The open side of a robot's hand needs a lid that also carries the claw's camera outside and a circuit board inside. Positions are from the wrist axis, x toward the claw, y across.

1. The housing's rim is flat, 7 mm wide at the sides, and runs from x = −40 to 190 and y = −38 to 38, with both rear corners cut off at 45°, 18 mm each way. From x = 162 on, the hand's nose fills the room up to the rim.
2. Camera: 220 g, flat foot, M4 threads at x = 115 and 165, y = 0. Its lead enters at (102, 19) and is led through a 7 mm opening.
3. Two insulated terminals with M8 necks: (72, −6) and (72, −22).
4. Board: holes for M3 at x = −14 and 42, y = ±17, standing 5 mm off the lid.
5. The hand is hosed down, and the lid comes off for service.
6. Forty a year.

Nothing here needs depth: the camera and the terminals stand outside, and the board hangs in the housing's own room. A flat plate is enough, laser-cut from 6061 and anodised, with the threads and countersinks made in a drill jig.

I choose 4 mm for its thickness. The camera is screwed on from inside, and an M4 countersunk head takes 2.5 mm of that, so it lies flush. The board's M3 screws get 3.4 mm of thread without standing out on the wet side.

The outline follows the housing, with its cut-off rear corners rounded to R18, so no edge catches. Eight M3 button screws run along the middle of the side rims, at most 70 mm apart, to press the plate evenly on a film of liquid gasket. They also let it come off with camera, terminals and board attached.

The plate's other holes must keep water out too. The camera's foot reaches only 1.5 mm past its lead's opening at the side, so it is bedded on the same gasket, as are the terminals' collars. The board's threads run right through, so its screws go in with thread locker, which seals them.

The model, in CadQuery:

```python
"""Hand cover. Z runs along the wrist axis: the outside is the lower face, at z = -86, and the housing's rim lies at z = -82."""

import cadquery as cq

BOTH = (-1, 1)

CLEARANCE = {3: 3.4, 4: 4.5}
SUNK_HEAD = 2.24  # x d

BOARD_LENGTH, BOARD_WIDTH = 64, 42
BOARD_MARGIN = 4

POST_HOLE = 8
HAND_LEFT = -82
HAND_COVER_T = 4
HAND_HALF = 38
HAND_WALL = 7
HAND_FRONT = 190
HAND_IN, HAND_FACE = HAND_HALF - HAND_WALL, HAND_LEFT - HAND_COVER_T
HAND = [(-40, -20), (-22, -HAND_HALF), (HAND_FRONT, -HAND_HALF), (HAND_FRONT, HAND_HALF), (-22, HAND_HALF), (-40, 20)]
HAND_COVER_SCREWS = [(x, side * (HAND_IN + HAND_WALL / 2)) for x in (-12, 45, 115, 182) for side in BOTH]
CLAW_CAMERA_X, CLAW_CAMERA_LEAD = 140, (102, 19)
CLAW_CAMERA_SCREWS = [(CLAW_CAMERA_X + x, 0) for x in (-25, 25)]
HAND_POSTS = [(72, y) for y in (-6, -22)]
HAND_BOARD_X = 14
BOARD_SCREWS = [
    (HAND_BOARD_X + i * (BOARD_LENGTH / 2 - BOARD_MARGIN), j * (BOARD_WIDTH / 2 - BOARD_MARGIN))
    for i in BOTH
    for j in BOTH
]

result = (
    cq.Workplane("XY", origin=(0, 0, HAND_FACE))
    .polyline(HAND)
    .close()
    .extrude(HAND_COVER_T)
    .edges("|Z and (not >X)")
    .fillet(18)
    .faces(">Z")
    .workplane(origin=(0, 0, 0))
    .pushPoints(HAND_COVER_SCREWS)
    .hole(CLEARANCE[3])
    .pushPoints(CLAW_CAMERA_SCREWS)
    .cskHole(CLEARANCE[4], SUNK_HEAD * 4, 90)
    .pushPoints(HAND_POSTS)
    .hole(POST_HOLE)
    .pushPoints([CLAW_CAMERA_LEAD])
    .hole(7)
    .pushPoints(BOARD_SCREWS)
    .hole(3)
)
```
